This piece finishes the top of a concrete pump's hopper and carries its hinged guard. Take the middle of the hopper as datum, x lengthwise. The walls' inner faces lie at x = −310 and 325 and at y = ±474; the end walls are 40 and 25 mm thick, the side walls 6 mm. Two hinge lugs, 15 mm thick and 80 mm long in y, stand at (±122, 560). Two M16 locking screws enter at (±105, −522) through 50 mm rubber buffers, and a switch takes M6 screws at (215, −521) and (285, −521). A vibrator on the guard shakes with 3 kN. Wet concrete spills over everything, and 25 are built a year.

Hinge, locks and switch must keep their places relative to each other, so they all sit on one plate. It is 20 mm S355, laser cut as a closed ring of 730 x 1,165 mm and welded onto the walls' top edges.

The opening, 635 x 948 mm, is flush with the walls' inner faces, so there is no ledge on which concrete can set. The outline runs to y = 615 behind the lugs and to −550 under the buffers. The vibrator's 3 kN acts 80 mm outside the side wall: 240 Nm over some 300 mm of plate gives 12 MPa. The thickness is there for the M16 threads, which get 20 mm of engagement. The cut edges are broken for the hands that clean the hopper.

The part in OpenSCAD (millimetres):

```openscad
// Hopper rim.

$fn = 96;

SIDES = [-1, 1];

HOPPER_LENGTH = 700;
HOPPER_HALF = 480;
FRONT_WALL_T = 40;
REAR_WALL_T = 25;
TROUGH_T = 6;
RIM_T = 20;
RIM_OVER = 15;
RIM_Y = [-550, 615];
GRATE_ARM_X = 105;
GRATE_LOCKS = [for (a = SIDES) [a * GRATE_ARM_X, -522]];
GRATE_SWITCH_X = 250;
GRATE_SWITCH_Y = -521;
SWITCH_BOLTS = [for (a = SIDES) [a * 70 / 2, 0]];

module rectangle(w, h, r, centre = [0, 0]) {
    translate(centre)
        offset(r = r)
            square([w - 2 * r, h - 2 * r], center = true);
}

module pierce(points, d) {
    for (p = points)
        translate(p)
            circle(d = d);
}

inside = HOPPER_LENGTH - FRONT_WALL_T - REAR_WALL_T;

linear_extrude(RIM_T)
    difference() {
        rectangle(HOPPER_LENGTH + 2 * RIM_OVER, RIM_Y[1] - RIM_Y[0], 20, [0, (RIM_Y[0] + RIM_Y[1]) / 2]);
        rectangle(inside, 2 * (HOPPER_HALF - TROUGH_T), 10, [(FRONT_WALL_T - REAR_WALL_T) / 2, 0]);
        pierce([for (b = SWITCH_BOLTS) [GRATE_SWITCH_X, GRATE_SWITCH_Y] + b], 6);
        pierce(GRATE_LOCKS, 16);
    }
```
